- Carries the shoulder of a table-mounted robot arm and takes in its supply. Datum: shoulder axis, table at z = 0, +x to the rear.
- Table: four M8 on a 170 mm square, and 6 mm pins at (−62, −70) and (62, 70).
- Shoulder drive: sits on a level face at z = 280 with an 82 mm spigot, eight M5 on Ø96 and five 5 mm crash pins between them. Its 60 mm square motor hangs down to z = 131.
- Conduit socket's plate, 76 × 80 × 4 mm: flush at z = 280, centred at x = 112, four M4 on 64 × 68 mm.
- Rear: three air unions at z = 67, 25 mm apart; a 15-way socket at z = 40; an 84 × 34 mm supply connector; a hatch for plugging the harness.
- Behind the hatch: four M4 earth screws and the harness clip's M5, on a bare metal face at x = 132.
- Deck, besides: the drive's 4 mm dowel, at 45° on Ø96, and a hole for a 6 mm pin at (−70, 0) that finds the shoulder's zero.
- Underside: a bottom plate, Ø154 × 1.5 mm, sunk clear of the table, with four M4 on Ø143.
- Loads: 250 N m of tilt when the lift brakes; 1,170 N m about the axis in a crash.
- Indoors, dry. 300 a year.

The base has to be a stiff post and a junction box at once. One hollow casting in A356 does both. It is cast on its side round a single core, with 1° of draft from a parting through the shoulder axis. Straight front and rear edges on the foot would drag in the sand, so each stands out 85 × tan 1° = 1.5 mm at the parting, falling to nothing at the corners.

The column is 170 mm across with 5 mm walls. Taken as a plain tube, 250 N m tilts its top by about 0.11 mrad, so casting sets the wall, not stiffness. The deck is 12 mm thick for the drive's threads and pins.

The conduit socket's plate ends at x = 150, so the rear block reaches back to 162 mm at the top. Below, it stops at 92 mm. The 45° slope between carries the supply connector, facing back and down. Air unions and the user socket share the lower wall, 8 mm thick, and the hatch opens the upper one.

In a crash each foot bolt sees 1,170 / (4 × 0.12) = 2.4 kN sideways. The foot is 200 mm square, 203 mm from front to rear at the parting, and 10 mm thick.

CAD program (build123d, mm):

```python
"""Base."""

import math
from functools import cache
from build123d import *

INNER_L = 325
MASTER_D = 6
MASTER_R = {1: 70, 2: 55}
MASTER_DEPTH = 4
DRAFT = 1
CAST_R = 3  # inside corners of castings
LEAD_IN = 0.5
PIN_PRESS = 0.02  # dowel holes are reamed this much off size, the one in the base's deck over size
PITCH = {3: 0.5, 4: 0.7, 5: 0.8, 6: 1, 8: 1.25}
CLEAR = {3: 3.4, 4: 4.5, 5: 5.5, 6: 6.6, 8: 9}
THIN_SHEET = 1.5
FOOT, FOOT_T, FOOT_R, FOOT_BOLTS = 200, 10, 15, 170  # four M8 on a 170 square
FOOT_PIN_D, FOOT_PIN_DEPTH, FOOT_PIN_AT = 6, 6, [(-62, -70), (62, 70)]  # locating holes 6 H7 in the underside
COLUMN_D, BASE_H, BASE_CHAMFER, FOOT_FILLET = 170, 280, 6, 5
BLOCK_W, BLOCK_BLEND, BLOCK_EDGE, BLOCK_CORNER = 120, 14, 4, 10
REAR_X, OVERHANG_X, SLOPE_Z = 92, 162, 120  # the slope rises at 45 degrees
BASE_WALL, REAR_WALL, DECK_T, FLOOR_RING_T = 5, 8, 12, 12
BOTTOM_OPENING = 132
BOTTOM_SEAT = 155
BOTTOM_RECESS = 4
BOTTOM_PCD = 143
PANEL_AT, PANEL_L, PANEL_W, PANEL_PAD = 43.5, 52, 108, 4  # its middle, measured up the slope
PANEL_SCREWS = (38, 97)
PANEL_THREAD = 7.5
PANEL_WINDOW = (42, 83)
WINDOW_AT = 1
WINDOW_R = 4.5
HATCH_Z = 232
HATCH_SEAT = (109, 71)
HATCH_R = 6
HATCH_WINDOW = (88, 62)
HATCH_SCREWS = (98, 50)
PORT_PITCH = 25
PORT_Z = 67
PORT_TUBES = (6, 6, 4)
BULKHEAD = {6: dict(thread=14, flats=17), 4: dict(thread=12, flats=14)}  # push-in bulkhead unions by their tube: M14x1 and M12x1
PORT_SEAT = 22
DSUB_Z = 40
DSUB_R = 3.2
DSUB_SEAT = (59, 21)
DSUB_WINDOW = (42, 16)
DSUB_PLATE_SCREWS = 50
SPOT_DEPTH = 1
EARTH_X, EARTH_Y, EARTH_Z, EARTH_RIB, EARTH_RIB_AT = 132, -37, (208, 218, 242, 252), (10, 24), (129.5, 200)  # a rib behind the hatch
EARTH_FACE, EARTH_FACE_AT, EARTH_FACE_R, BASE_CLIP_Z = (20, 56), (-33, 230), 5.5, 230  # faced and kept bare; the harness's clip lies between the earth screws
SOCKET_X = 112
SOCKET_SEAT = (77, 81)
SOCKET_R = 6
SOCKET_WINDOW = (62, 58)
SOCKET_SCREWS = (64, 68)
SUPPORT_T = 4
GEAR = {  # from the mounting face, +z toward the output
    1: dict(size=25, flange=107, body=86, pcd=96, bolts=8, length=36, output=63, register=67, teeth=63.5, hub=16, out_pcd=42, out_m=8, o_ring=77),
    2: dict(size=20, flange=93, body=72, pcd=82, bolts=6, length=28, output=53, register=56, teeth=50.8, hub=17.5, out_pcd=32, out_m=6, o_ring=64)}
J1_SPIGOT_D = 82
CLOCK_PIN_D = 4
STOP_PIN_D = 5
ARM_PORT_PITCH = 22
ARM_PORT_Z = 29.5
LEAN = math.tan(math.radians(DRAFT))
SLOPE = Plane((REAR_X, 0, SLOPE_Z), x_dir=(1, 0, 1), z_dir=(1, 0, -1))
PANEL_SEAT = Plane(SLOPE.from_local_coords((PANEL_AT, 0, PANEL_PAD)), x_dir=SLOPE.x_dir, z_dir=SLOPE.z_dir)
PORT_SEAT_X, HATCH_SEAT_X = REAR_X - SPOT_DEPTH, OVERHANG_X - THIN_SHEET


def circle_of(d, count, first=0, centre=(0, 0)):
    turns = [math.radians(first + k * 360 / count) for k in range(count)]
    return [(centre[0] + d / 2 * math.cos(t), centre[1] + d / 2 * math.sin(t)) for t in turns]


def corners_of(size, centre=(0, 0)):
    return [(centre[0] + a * size[0] / 2, centre[1] + b * size[1] / 2) for a, b in ((-1, -1), (1, -1), (1, 1), (-1, 1))]


def gear_bolts(j):
    return circle_of(GEAR[j]["pcd"], GEAR[j]["bolts"], 180 / GEAR[j]["bolts"])


def clock_pin(j):
    return circle_of(GEAR[j]["pcd"], 1, 360 / GEAR[j]["bolts"])


def stop_pins(j, turn=0):
    """The crash pins: between the drive's screws, except where its dowel and the two screws that hold it together stand."""
    count = GEAR[j]["bolts"]
    return [at for k, at in enumerate(circle_of(GEAR[j]["pcd"], count, turn)) if k not in (0, 1, count // 2)]


MASTER_AT = {1: (-MASTER_R[1], 0), 2: (MASTER_R[2] - INNER_L, 0)}
EARTH_AT = [(EARTH_Y, z) for z in EARTH_Z]
BASE_PORTS, ARM_PORTS = ([(k * pitch, z) for k in (-1, 0, 1)] for pitch, z in ((PORT_PITCH, PORT_Z), (ARM_PORT_PITCH, ARM_PORT_Z)))


def rod(d, z0, z1, at=((0, 0),), plane=Plane.XY, mode=Mode.ADD):
    with Locations(*[plane.location * Pos(x, y, (z0 + z1) / 2) for x, y in at]):
        Cylinder(d / 2, abs(z1 - z0), mode=mode)


def bore(d, z0, z1, at=((0, 0),), plane=Plane.XY):
    rod(d, z0, z1, at, plane, Mode.SUBTRACT)


def slab(size, r, z0, z1, at=((0, 0),), plane=Plane.XY, mode=Mode.ADD):
    """A block with upright corners of radius r; a slot where r is half its width."""
    with BuildSketch(plane.offset(min(z0, z1))) as outline:
        with Locations(*at):
            if abs(2 * r - min(size)) < 1e-6:
                SlotOverall(max(size), min(size), rotation=90 * (size[1] > size[0]))
            elif r:
                RectangleRounded(*size, r)
            else:
                Rectangle(*size)
    extrude(outline.sketch, amount=abs(z1 - z0), dir=plane.z_dir, mode=mode)


def pocket(size, r, z0, z1, at=((0, 0),), plane=Plane.XY):
    slab(size, r, z0, z1, at, plane, Mode.SUBTRACT)


def turned(profile, at=((0, 0),), plane=Plane.XY, mode=Mode.ADD):
    """Revolves a closed profile of (diameter, z) points; a third number chamfers that corner."""
    with BuildSketch(Plane.XZ) as section:
        Polygon(*[(d / 2, z) for d, z in chamfered(profile)], align=None)
    solid = revolve(section.sketch, Axis.Z, mode=Mode.PRIVATE)
    add([plane.location * Pos(x, y) * solid for x, y in at], mode=mode)


def chamfered(profile):
    points = []
    for before, (d, z, *size), after in zip([profile[-1], *profile], profile, [*profile[1:], profile[0]]):
        for other in (before, after) if size else ():
            run = math.hypot((other[0] - d) / 2, other[1] - z)
            points.append((d + (other[0] - d) * size[0] / run, z + (other[1] - z) * size[0] / run))
        points += [] if size else [(d, z)]
    return points


def blind_thread(m, face, depth, at, plane=Plane.XY):
    """depth is signed along z; the core hole runs three pitches further."""
    bore(m, face, face + depth, at, plane)
    bore(m - PITCH[m], face, face + depth + math.copysign(3 * PITCH[m], depth), at, plane)


def lead_in(d, face, way, at=((0, 0),), size=LEAD_IN):
    """Chamfers the mouth of a bore that runs from face along way."""
    turned([(0, face), (d + 2 * size, face), (d, face + way * size), (0, face + way * size)], at, mode=Mode.SUBTRACT)


def base_plan(inset):
    with BuildSketch() as plan:
        Circle(COLUMN_D / 2 - inset)
        Rectangle(OVERHANG_X + 20, BLOCK_W - 2 * inset, align=(Align.MIN, Align.CENTER))
        fillet(plan.vertices().filter_by_position(Axis.X, 10, COLUMN_D / 2), BLOCK_BLEND + inset)
    return plan.sketch


def base_side(grow, top, corner, y):
    """The rear block from the side, grown behind and below, in the plane at y."""
    knee = SLOPE_Z - grow * math.tan(math.pi / 8)
    with BuildSketch(Plane.XZ.offset(-y)) as side:
        Polygon((0, -20), (REAR_X + grow, -20), (REAR_X + grow, knee), (OVERHANG_X + grow, knee + OVERHANG_X - REAR_X), (OVERHANG_X + grow, top), (0, top), align=None)
        fillet([v for v in side.vertices() if v.X > 1 and v.Y > 0], corner)
    return side.sketch


@cache
def base_outside():
    """Column, rear block and foot, drafted away from the parting at y = 0."""
    crown, flank, straight = FOOT_T + FOOT / 2 * LEAN, BLOCK_W / 2, FOOT / 2 - FOOT_R
    with BuildPart() as block:
        loft([base_side((flank - abs(y)) * LEAN, BASE_H, BLOCK_CORNER, y) for y in (-flank, 0, flank)], ruled=True)
        fillet([e for e in block.edges() if abs(e.center().Y) > flank - 1 and e.center().X > 1 and e.center().Z > -19], BLOCK_EDGE)
        with Locations((REAR_X - 2 * BLOCK_EDGE, 0, 0)):
            Box(FOOT, FOOT, BASE_H, align=(Align.MAX, Align.CENTER, Align.MIN))
    with BuildPart() as base:
        extrude(base_plan(0), amount=BASE_H)
        chamfer(base.edges().group_by(Axis.Z)[-1], BASE_CHAMFER)
        add(block.part, mode=Mode.INTERSECT)
        with BuildSketch(Plane.YZ):
            Polygon((-FOOT / 2, 0), (FOOT / 2, 0), (FOOT / 2, FOOT_T), (0, crown), (-FOOT / 2, FOOT_T), align=None)
        extrude(amount=FOOT / 2 + 5, both=True)
        fillet([e for e in base.edges() if FOOT_T < e.bounding_box().min.Z and e.bounding_box().max.Z < crown + 0.1 and abs(e.center().Y) > 1 and abs(e.center().X) < FOOT / 2 - 1], FOOT_FILLET)
        with BuildSketch():
            Rectangle(FOOT + 20, FOOT)
            RectangleRounded(FOOT, FOOT, FOOT_R, mode=Mode.SUBTRACT)
            # the draft of the front and rear edges
            Polygon(*[(side * (FOOT / 2 + (straight - abs(y)) * LEAN), side * y) for side in (1, -1) for y in (-straight, 0, straight)], align=None, mode=Mode.SUBTRACT)
        extrude(amount=2 * FOOT_T, mode=Mode.SUBTRACT)
    return base.part


@cache
def base_room():
    """The hollow that the sand core leaves."""
    with BuildPart() as block:
        extrude(base_side(-REAR_WALL, BASE_H - DECK_T, 2 * CAST_R, 0), amount=BLOCK_W / 2 - BASE_WALL, both=True)
        fillet([e for e in block.edges() if abs(e.center().Y) > 1 and e.center().X > 1 and e.center().Z > -19], CAST_R)
        with Locations((REAR_X - REAR_WALL - 2 * CAST_R, 0, 0)):
            Box(FOOT, FOOT, BASE_H, align=(Align.MAX, Align.CENTER, Align.MIN))
        rod(COLUMN_D - 2 * BASE_WALL + 1, 0, BASE_H)
    with BuildPart() as room:
        extrude(Pos(0, 0, FLOOR_RING_T) * base_plan(BASE_WALL), amount=BASE_H - DECK_T - FLOOR_RING_T)
        fillet(room.edges().group_by(Axis.Z)[0] + room.edges().group_by(Axis.Z)[-1], CAST_R + 1)
        add(block.part, mode=Mode.INTERSECT)
        with BuildSketch(Plane.XY.offset(EARTH_RIB_AT[1])) as rib:
            with Locations((EARTH_RIB_AT[0], BASE_WALL - BLOCK_W / 2)):
                Rectangle(*EARTH_RIB, align=(Align.CENTER, Align.MIN))
                Rectangle(3 * EARTH_RIB[0], BASE_WALL, align=(Align.CENTER, Align.MAX))
            fillet([v for v in rib.vertices() if abs(v.X - EARTH_RIB_AT[0]) < EARTH_RIB[0]], CAST_R)
        extrude(rib.sketch, amount=BASE_H - EARTH_RIB_AT[1], dir=(0, 0, 1), mode=Mode.SUBTRACT)
    return room.part


def panel_pad():
    with BuildSketch() as pad:
        Polygon(*[(side * (PANEL_L / 2 + (PANEL_W / 2 - abs(y)) * LEAN), side * y) for side in (1, -1) for y in (-PANEL_W / 2, 0, PANEL_W / 2)], align=None)
        fillet([v for v in pad.vertices() if abs(v.Y) > 1], CAST_R)
    return pad.sketch


rear, hatch = Plane.YZ.offset(PORT_SEAT_X), Plane.YZ.offset(HATCH_SEAT_X)
with BuildPart() as base:
    add(base_outside())
    extrude(PANEL_SEAT * panel_pad(), amount=PANEL_PAD + 1, dir=-PANEL_SEAT.z_dir)
    add(base_room(), mode=Mode.SUBTRACT)
    # underside
    bore(CLEAR[8], 0, 2 * FOOT_T, corners_of((FOOT_BOLTS, FOOT_BOLTS)))
    bore(FOOT_PIN_D, 0, FOOT_PIN_DEPTH, FOOT_PIN_AT)
    bore(BOTTOM_OPENING, 0, FLOOR_RING_T + 1)
    bore(BOTTOM_SEAT, 0, BOTTOM_RECESS)
    bore(4, 0, FLOOR_RING_T + 1, circle_of(BOTTOM_PCD, 4, 45))
    # deck
    deck = (BASE_H - DECK_T - 1, BASE_H)
    bore(J1_SPIGOT_D, *deck)
    lead_in(J1_SPIGOT_D, BASE_H, -1)
    bore(5, *deck, gear_bolts(1))
    bore(CLOCK_PIN_D + PIN_PRESS, *deck, clock_pin(1))
    bore(STOP_PIN_D, *deck, stop_pins(1))
    bore(MASTER_D, BASE_H - MASTER_DEPTH, BASE_H, [MASTER_AT[1]])
    pocket(SOCKET_SEAT, SOCKET_R + 0.5, BASE_H - SUPPORT_T, BASE_H, [(SOCKET_X, 0)])
    pocket(SOCKET_WINDOW, SOCKET_R + 0.5, *deck, [(SOCKET_X, 0)])
    bore(4, *deck, corners_of(SOCKET_SCREWS, (SOCKET_X, 0)))
    # rear wall
    bore(PORT_SEAT, 0, 5, BASE_PORTS, rear)
    for tube, at in zip(PORT_TUBES, BASE_PORTS):
        bore(BULKHEAD[tube]["thread"], -REAR_WALL - 1, 0, [at], rear)
    pocket(DSUB_SEAT, DSUB_R, 0, 5, [(0, DSUB_Z)], rear)
    pocket(DSUB_WINDOW, DSUB_R, -REAR_WALL - 1, 0, [(0, DSUB_Z)], rear)
    bore(3, -REAR_WALL - 1, 0, circle_of(DSUB_PLATE_SCREWS, 2, 0, (0, DSUB_Z)), rear)
    pocket(HATCH_SEAT, HATCH_R + 0.5, 0, 5, [(0, HATCH_Z)], hatch)
    pocket(HATCH_WINDOW, HATCH_R, -REAR_WALL - 1, 0, [(0, HATCH_Z)], hatch)
    bore(4, -REAR_WALL - 1, 0, corners_of(HATCH_SCREWS, (0, HATCH_Z)), hatch)
    # earth rib
    pocket(EARTH_FACE, EARTH_FACE_R, EARTH_X, EARTH_X + EARTH_RIB[0], [EARTH_FACE_AT], Plane.YZ)
    bore(4, EARTH_X - EARTH_RIB[0], EARTH_X, EARTH_AT, Plane.YZ)
    bore(5, EARTH_X - EARTH_RIB[0], EARTH_X, [(EARTH_Y, BASE_CLIP_Z)], Plane.YZ)
    # slope
    pocket(PANEL_WINDOW, WINDOW_R, -PANEL_PAD - REAR_WALL - 1, 0, [(WINDOW_AT, 0)], PANEL_SEAT)
    blind_thread(4, 0, -PANEL_THREAD, corners_of(PANEL_SCREWS), PANEL_SEAT)

result = base.part
```
